- Job: to keep a stack of steel ballast slabs, about 430 kg, off the weld seams in the corner of a forklift's tail. Pumps or a tank on top bring it to some 500 kg.
- Datum: vehicle's middle x 0, tail y 0, in mm.
- The stack stands on a flat floor, between an inner wall at x 275, a front wall at y 495 and the skirt's inner face at x 538. To the rear the skirt closes in at 15 degrees, from y 55 at x 365 to about y 100 at x 538.
- The floor's outer rear corner is cut off, from x 418, y 0 to x 550, y 145.
- Fillet welds with legs of up to 11.3 run along the walls.
- The slabs stand 5 from the walls.
- Two M20 rods rise from the floor at (340, 130) and (312, 460).
- One on each side, 120 a year.

The slabs reach to 5 from the walls, over seams that spread 11.3 along the floor. Standing on the floor itself, they would rock on the beads. A flat plate under them, smaller than they are, solves it.

It is laser-cut from 8 mm S235 and welded to the floor. Its edges keep 15 from the walls, so it lies flat inside the seams. At 5 from a wall an 11.3 fillet is still 6.3 high, and the slab's underside is at 8, so it passes clear.

The weight hardly matters: 4.9 kN on more than 80,000 mm² is below 0.1 MPa. The thickness follows from the seams alone.

The outline follows the walls. The outer rear corner has a radius of 40, which keeps the plate on the floor where that is cut off. Two holes of 22 let the M20 rods through.

The part in build123d (millimetres):

```python
"""Ballast plinth."""

import math
from build123d import *

half_width = 550
tail_radius, flank_angle = 1560, 15  # the round tail runs out into flat flanks
skirt_t = 12
inner_x = half_width - skirt_t
rear_wall_y = 495
well_x, well_t, well_rear = 255, 20, 80  # walls of the drive well
plinth_t, weld_room = 8, 15  # the plate lifts the slabs over the frame's fillet welds, and keeps this room from the walls itself
tie_rods = [(340, 130), (312, 460)]
CLEAR = {3: 3.4, 4: 4.5, 5: 5.5, 6: 6.6, 8: 9, 10: 11, 12: 13.5, 16: 17.5, 20: 22}
CUT = Mode.SUBTRACT


def outline(*corners):
    """A closed outline through corners (x, y) or (x, y, radius)."""
    with BuildSketch(mode=Mode.PRIVATE) as sketch:
        Polygon(*[corner[:2] for corner in corners], align=None)
        for x, y, *radius in corners:
            if radius:
                fillet(sketch.vertices().sort_by_distance((x, y, 0))[0], radius[0])
    return sketch.sketch


def holes(d, points):
    """Round holes in the sketch; at a thread's own size they are tapped."""
    with Locations(*points):
        Circle(d / 2, mode=CUT)


def flank_y(x, inset=0):
    angle = math.radians(flank_angle)
    return tail_radius - (tail_radius - inset) / math.cos(angle) + abs(x) * math.tan(angle)


left, right, front, inset = well_x + well_t + weld_room, inner_x - weld_room, rear_wall_y - weld_room, skirt_t + weld_room
with BuildPart() as part:
    with BuildSketch():
        add(outline((left, front, 10), (left, well_rear + 20, 10), (left + 60, flank_y(left + 60, inset), 10), (right, flank_y(right, inset), 40), (right, front, 10)))
        holes(CLEAR[20], tie_rods)
    extrude(amount=plinth_t)

result = part.part
```
